Each half of an extendable grill slides 100 mm along a rail, and this part must hold it at both ends of that travel. It lies in a 20 mm wide pocket in the rail. Take the pocket's floor as z = 0 and the shut position as x = 0: the sliding half's flat ceiling passes at z = 6.3, and has two V grooves 1.6 mm deep, 100 mm apart. Each groove has a 35° flank, which meets the part when the half is opened, and a 12° flank on the other side. Two bosses for 2.9 mm screws stand level with the floor at x = 40 and 48, on the side of the 12° flank. Opening should take 15 to 40 N and closing less. Two go into each grill, 120,000 a year.

A leaf of hard stainless 301 strip, 0.6 x 16 mm, does this in one stamped piece. Its nose copies the groove: a 35° tail for the steep flank and a 12° arm, about 34 mm long, for the flat one. The nose is bent to an inside radius of 3.6 mm, so that it rubs without digging in.

With 34 mm free, the leaf's stiffness is about 3 × 193,000 × 0.288 / 34³ = 4.2 N/mm. Riding out of the groove bends it only about 1.3 mm, or 5.5 N, which is too little. So the die bends it further than the shape in which it sits, and the ceiling holds it down under preload. About 23 N at the nose gives some 24 N to open, with friction of 0.2. That takes 23 / 4.2 = 5.5 mm of bending on the flat ceiling, of which the groove gives 1.3 mm. The model shows the leaf seated in a groove, so the die must leave the free nose 4.2 mm higher than drawn; stamped as drawn, the leaf would take only about 6 N to open. The stress is then 23 × 34 / 0.96 = 815 MPa, which needs the hard temper. Two 3.2 mm holes keep the root from turning.

The model, in OpenSCAD:

```openscad
// Detent spring, drawn as it sits in a groove, not as it leaves the die.
//
// x is from the grill's middle and z from the table: the brief's datum is at x = 120, z = 45.5.

$fn = 96;
eps = 0.01;

TROUGH_Z1 = 45.5;
TOP_GAP = 0.8;
RAIL_Z = 51;
TRACK_Z = RAIL_Z + TOP_GAP;
CLEAR_D = 3.2;
LEAF_T = 0.6;
LEAF_W = 16;
LEAF_R = 3.6;
ARM_ANGLE = 12;
TAIL_ANGLE = 35;
LEAF_NOSE = 120;
LEAF_TAIL = 5;
LEAF_SCREWS = [160, 168];
LEAF_END = 174;
GROOVE = 1.6;
LEAF_Z = TROUGH_Z1 + LEAF_T;  // top of its root
LEAF_ARM = (TRACK_Z + GROOVE - LEAF_Z) / tan(ARM_ANGLE);

function heading(a, b) = atan2(b.y - a.y, b.x - a.x);

// unit vector to the right of a heading
function side(angle) = [sin(angle), -cos(angle)];

// One face of the strip, at depth d to the right of the line, with its bends as arcs.
function face(points, t, r, d) =
    let (
        last = len(points) - 1,
        ways = [for (i = [0 : last - 1]) heading(points[i], points[i + 1])]
    )
    [
        points[0] + d * side(ways[0]),
        for (i = [1 : last - 1])
            let (
                a = ways[i - 1],
                b = ways[i],
                // a left turn has its inside on the line itself, a right turn on the far face
                k = b > a ? -r : r + t,
                centre = points[i] + (side(a) + side(b)) * k / (1 + side(a) * side(b)),
                steps = ceil(abs(b - a) * $fn / 360)
            )
            for (j = [0 : steps])
                centre + (d - k) * side(a + (b - a) * j / steps),
        points[last] + d * side(ways[last - 1])
    ];

// Bent strip along a line of [x, z] corners; its metal lies to the right of the line, and r is the inside radius.
module strip(points, t, r, width) {
    top = face(points, t, r, 0);
    under = face(points, t, r, t);
    rotate([90, 0, 0])
        linear_extrude(width, center = true)
            polygon(concat(top, [for (i = [len(under) - 1 : -1 : 0]) under[i]]));
}

nose = TRACK_Z + GROOVE;
line = [
    [LEAF_NOSE - LEAF_TAIL, nose - LEAF_TAIL * tan(TAIL_ANGLE)],
    [LEAF_NOSE, nose],
    [LEAF_NOSE + LEAF_ARM, LEAF_Z],
    [LEAF_END, LEAF_Z]
];

difference() {
    strip(line, LEAF_T, LEAF_R, LEAF_W);
    for (x = LEAF_SCREWS)
        translate([x, 0, LEAF_Z - 1])
            cylinder(h = 1 + eps, d = CLEAR_D);
}
```
